One hydraulic piston in our variable pump pushes the swashplate toward zero tilt. It slides over a fixed guide rod that feeds it oil at up to 280 bar, with peaks of 350. Yearly need: 3,000.

Measure forward from the guide's hexagon:
- Guide: rod of 17.97 mm with a 0.8 mm root radius, its tip at 36.9 mm. A 2 mm spill hole in its side is centred at 17.5 mm.
- Swashplate nose: hardened steel, a cylindrical crown of 9 mm radius and 16 mm width. It touches at 43.9 mm at full tilt and at 60 mm at zero, and slides about 1.6 mm across the contact.

The piston must also be the stop for full tilt, against the hexagon. The spill hole should open just before zero tilt. About 2 l/min should bleed from the piston into the case while the pump regulates at 280 bar, at any tilt, to damp hunting.

The rod's axis is 53 mm from the shaft's. The barrel turns at 40 mm radius, and the case wall is at 67 mm. Everything runs in oil at up to 80 °C.

A cup over the rod gives a closed end for the nose and a long bore for sealing. At 43.9 mm long, it just fills the space between nose and hexagon at full tilt, so its open end is the stop.

At 350 bar it pushes with 35 MPa × 254 mm² = 8.9 kN. On a 16 mm line against the 9 mm crown, that is 0.418 × √(557 × 206,000 / 9), about 1,500 MPa. The cup is therefore turned from 16MnCr5, case-hardened and ground.

The outside is 23 mm, which leaves 1.5 mm to the barrel and 2.5 mm to the case. The 2.5 mm wall sees 35 × 9 / 2.5 = 126 MPa.

A 1 mm lead-in at the mouth clears the rod's 0.8 mm root radius, so the end sits flat on the hexagon. Its inner edge also uncovers the spill hole about 0.6 mm before zero tilt.

The bleed is a 0.6 mm hole, 1 mm from the cup's floor. The rod stops 2 mm short of that floor and never covers it. Its flow is to be tested.

The model, in CadQuery:

```python
"""Control piston. z = 0 is its closed end, at the nose; z runs back toward the guide's hexagon, against the brief's measure."""

from math import cos, radians, sin
import cadquery as cq

JOINT_Z = 136
TILT = 17.5
PIVOT_Z = 64
NOSE_Z = -3
NOSE_R = 9
SERVO_Y = 53
HEX_H = 6
CONTROL_D = 18
CONTROL_OUT = 23
CROWN = 5
CUP_LEAD = 1
BLEED_D = 0.6
BLEED_Z = 6


def nose_face(side, tilt):
    """How far behind the pump's mounting face the closed end lies; side is 1 for this piston, -1 for one across the shaft."""
    return PIVOT_Z + side * SERVO_Y * sin(radians(tilt)) + NOSE_Z * cos(radians(tilt)) + NOSE_R


COLLAR_Z = JOINT_Z - HEX_H
CONTROL_L = COLLAR_Z - nose_face(1, TILT)

bore = CONTROL_D
outside = CONTROL_OUT
length = CONTROL_L
r = outside / 2

piston = (
    cq.Workplane("XZ")
    .polyline([
        (0, 0),
        (r - 0.5, 0),
        (r, 0.5),
        (r, length - 0.3),
        (r - 0.3, length),
        (bore / 2 + CUP_LEAD, length),
        (bore / 2, length - CUP_LEAD),
        (bore / 2, CROWN),
        (0, CROWN),
    ])
    .close()
    .revolve(360, (0, 0), (0, 1))
)

bleed = cq.Workplane("YZ", origin=(0, 0, BLEED_Z)).circle(BLEED_D / 2).extrude(outside)

result = piston.cut(bleed)
```
